- Raises and lowers a tool head on a column, by hand, and holds it there.
- Datum: the column's top face; the screw hangs down inside the column.
- Nut: bronze, Tr20 x 4 right-hand, 46 mm long. Its middle travels from 47 to 583 mm below the datum. The column's floor is 606 below.
- The way in is a 22 mm hole through the top 24 mm of the column.
- On the column sits a cap with a 16 mm bore, 18 mm high. Above it come a 2 mm thrust washer and a collar, 16 mm bore and 16 long, cross-drilled 6 mm. End play is 0.1 mm.
- The operator's spanner has a 12 mm square socket and must fit above the collar.
- Load: 1150 N down, from the heaviest head. It must not run down by itself.
- Dust, oiled weekly. 360 a year.

The head hangs on the screw, which hangs on its collar, so the screw is in tension and cannot buckle. C45 bar, turned and threaded, is ample: at the cross hole about 105 mm² remains, and 1150 N gives 11 MPa.

Tr20 x 4 has a lead angle of 4 degrees. Even at a friction of 0.1 the thread holds, since that corresponds to nearly 6 degrees.

The thread side reaches 604 mm below the shoulder, which serves the lowest nut position and still clears the column's floor. The shoulder sits under the cap and limits upward play. Above it a 15.95 mm journal runs 55 mm up: through cap, washer and collar, then to a 12 mm square, 16 long. The 6 mm pin hole is 28.1 mm above the shoulder, at the collar's middle. A groove of 15 mm diameter lets the threading tool run out, and both thread ends are chamfered past the root so that no thin edge stands.

CAD program (CadQuery, mm):

```python
"""Lift screw."""

import math
import cadquery as cq

PLAY = 0.05  # running clearance of machined faces
END_PLAY = 0.1  # of the feed screws
CAP_BOSS_H = 18
FEED_D, FEED_PITCH, FEED_JOURNAL, FEED_SQUARE, SQUARE_L, FEED_RELIEF = 20, 4, 16, 12, 16, (-13, -5)
TRAPEZOID_ANGLE, TRAPEZOID_CLEAR, FEED_THREAD_END = 30, 0.25, -10
FEED_CHAMFER = 2.5  # past the root at each end of a screw's or nut's thread, so that no feather edge stands
LIFT_THREAD_L = 604
LIFT_END_L = 55
COLLAR_L = 16
THRUST_WASHER_T = 2
COLLAR_PIN = 6

FEED_DEPTH = FEED_PITCH / 2 + TRAPEZOID_CLEAR


def feed_groove_width(depth):
    """The width of the thread's groove, so far under its crests."""
    return FEED_PITCH / 2 + (FEED_PITCH / 2 - 2 * depth) * math.tan(math.radians(TRAPEZOID_ANGLE / 2))


def feed_groove(end, length):
    """The right-hand groove of a screw, turn by turn downward from a height on its axis."""
    side = [(FEED_D / 2 - depth, feed_groove_width(depth) / 2) for depth in (-0.5, FEED_DEPTH)]
    helix = cq.Wire.makeHelix(FEED_PITCH, FEED_PITCH, FEED_D / 2)
    turn = (
        cq.Workplane("XZ")
        .polyline(side + [(r, -z) for r, z in reversed(side)])
        .close()
        .sweep(helix, isFrenet=True)
        .val()
    )
    count = math.ceil(length / FEED_PITCH) + 1
    return cq.Workplane().newObject(
        [turn.moved(cq.Location((0, 0, end - FEED_PITCH * k))) for k in range(1, count + 1)]
    )


# z = 0 is the shoulder: the thread lies below it, and above it the bearing, the collar and the square.
root = FEED_D - FEED_PITCH - 2 * TRAPEZOID_CLEAR - 0.5
journal = FEED_JOURNAL - PLAY
bearing = CAP_BOSS_H + THRUST_WASHER_T + END_PLAY

# (diameter, z) from the tip upward
outside = [
    (0, -LIFT_THREAD_L),
    (root - 0.5, -LIFT_THREAD_L),
    (FEED_D, -LIFT_THREAD_L + (FEED_PITCH + 1) / 2),
    (FEED_D, FEED_RELIEF[0] - FEED_CHAMFER),
    (root, FEED_RELIEF[0]),
    (root, FEED_RELIEF[1]),
    (FEED_D, FEED_RELIEF[1]),
    (FEED_D, 0),
    (journal, 0),
    (journal, LIFT_END_L - 1),
    (journal - 2, LIFT_END_L),
    (0, LIFT_END_L),
]
screw = (
    cq.Workplane("XZ")
    .polyline([(d / 2, z) for d, z in outside])
    .close()
    .revolve(360, (0, 0, 0), (0, 1, 0))
)

# Spanner flats: a square on the round end
flats = (
    cq.Workplane("XY", origin=(0, 0, LIFT_END_L - SQUARE_L))
    .rect(2 * FEED_D, 2 * FEED_D)
    .rect(FEED_SQUARE, FEED_SQUARE)
    .extrude(SQUARE_L)
)
screw = screw.cut(flats)

# Collar pin
pin_hole = (
    cq.Workplane("XZ", origin=(0, 0, bearing + COLLAR_L / 2))
    .circle(COLLAR_PIN / 2)
    .extrude(FEED_JOURNAL / 2, both=True)
)
screw = screw.cut(pin_hole)

result = screw.cut(feed_groove(FEED_THREAD_END, LIFT_THREAD_L + FEED_THREAD_END), clean=False)
```
